If an AGV's steering runs past its limit switch, a flag on the turning wheel carrier must hit something solid at 105° from its middle position. The stop hangs from the underside of a 15 mm plate, held by an M12 screw from above, 150 mm from the steering axis and 114.4° from the flag's middle position; the flag is 24 mm wide and passes 37 to 51 mm below the plate. At full motor torque, 600 N m, it strikes with 4 kN. A gear of 255 mm outside diameter turns about the same axis, a switch's nut 20 mm across stands 32 mm from the stop's centre, and 320 stops are used a year.

Position and angle settle the diameter. The stop's centre is 9.4° beyond the flag at contact, which is 24.5 mm at a radius of 150. Half the flag takes 12 mm of that, so the stop's radius is 12.5. A round pin also meets the flag the same way however it is turned, so it needs no locating.

It is sawn from 25 mm bright C45 bar and tapped at one end. At 48 mm long it covers the upper 11 mm of the flag.

The blow acts about 42.5 mm below the plate: 4 kN makes 170 N m. Across the section weakened by the thread that is 117 MPa. To tip the pin about its rim, the same moment would have to pull the screw with 170 / 0.0125 = 13.6 kN, well below an M12 screw's usual preload.

The thread is 22 mm deep. The pin keeps 10 mm from the gear and from the switch's nut.

CAD program (CadQuery, mm):

```python
"""Steering stop."""

import cadquery as cq

STEER_STOP = (25, 48)

STEER_STOP_THREAD = 22


def make_steering_stop():
    """Hangs under the sprung plate; the carrier's flag meets it 3 degrees past the limit switch."""
    return (
        cq.Workplane("XY")
        .circle(STEER_STOP[0] / 2)
        .extrude(-STEER_STOP[1])
        .cut(cq.Workplane("XY").circle(12 / 2).extrude(-STEER_STOP_THREAD))
    )


result = make_steering_stop()
```
